Below the freezer's door, a hinged grille hides the machine deck and lets air in to the condenser. Design its shell; separate caps close top and bottom. 3,000 a year.

Sizes in mm: x from the middle, plus to the left seen from the front; z from the ground; depth forward from the deck's front panel.

- The door above is 1,148 wide. Its front bevels back by 13 over the last 56 at each side, and the grille should continue that.
- Hinge pins go through the caps at x = 557, depth 53. Their brackets leave 441.4 between them, from z = 88.3, less a 1.6 washer at each end. The brackets' feet lie 3 thick on the panel behind the pins.
- Shut, the grille rests on a magnet 7 high.
- The condenser's opening spans x -510 to -130, z 140 to 470. Its fan is 250 across.
- The filter's pull tab stands 35 out.

It opens by hand, often, to rinse the filter.

The shell repeats the door's front: 1,148 mm wide, with a bevel of 56 × 13 mm at each side and returns running back. Four bends make that shape from one sheet, and they stiffen it enough for 1 mm DC01.

It is 437 mm high, which leaves 1.2 mm between the washers in bare metal. Powder coat about 0.08 mm thick on both caps and both brackets takes 0.32 mm of that, so 0.9 mm stays free after painting. At 438 mm the painted grille would be 0.12 mm too high and jam. It is 70 mm deep, from the magnet's face forward, and clears the filter's tab. The hinge limits how far back the sides may reach. Their rear corner is 17 mm beside and 46 mm behind the pin, so it swings on a 49 mm radius and passes the bracket's foot, 50 mm away.

Only the part in front of the condenser is perforated. The 120 holes of 22 mm give 456 cm², close to the fan's disc of 491 cm². Every second column is shifted by half a pitch, which keeps the webs even at 14 to 15 mm.

The holes are punched on a turret press before folding and stay 19 mm from the nearest bend. Powder coating follows after the caps are welded in.

CAD program (build123d, mm):

```python
"""Grille. x is the brief's; y points up from mid-height, 308.5 above the ground; z points back from the front face, which lies at depth 77."""

from build123d import *

W = 1148
SKIRT = 90
SKIN = 1
DOOR_T = 70
BEVEL_W = 56
BEVEL_D = 13
BEVEL_R = 6
GRILLE_H = 437  # leaves 0.9 between the washers after painting
GRILLE_HOLE, GRILLE_PITCH, GRILLE_COUNT, GRILLE_FIRST = 22, (32, 36), (12, 10), (-487, 138)


def door_plan(inset=0):
    """The door from above: its front lies on y = 0, with a bevel at each side."""
    with BuildSketch() as plan:
        half = [(W / 2 - BEVEL_W, 0), (W / 2, BEVEL_D), (W / 2, DOOR_T + inset)]
        Polygon(*half, *[(-x, y) for x, y in half[::-1]], align=None)
        fillet(plan.vertices().filter_by(lambda v: v.Y < DOOR_T), BEVEL_R + SKIN)
        if inset:
            offset(amount=-inset, kind=Kind.INTERSECTION)
    return plan.sketch


def door_shell(high):
    with BuildPart() as shell:
        with BuildSketch(Plane.XZ):
            add(door_plan())
            add(door_plan(SKIN), mode=Mode.SUBTRACT)
        extrude(amount=high / 2, both=True)
    return shell.part


def grille_holes():
    (x0, z0), (dx, dz) = GRILLE_FIRST, GRILLE_PITCH
    return [(x0 + i * dx, z0 + (k + i % 2 / 2) * dz - SKIRT - GRILLE_H / 2) for i in range(GRILLE_COUNT[0]) for k in range(GRILLE_COUNT[1])]


with BuildPart() as grille:
    add(door_shell(GRILLE_H))
    with Locations(*grille_holes()):
        Cylinder(GRILLE_HOLE / 2, 4 * SKIN, mode=Mode.SUBTRACT)

result = grille.part
```
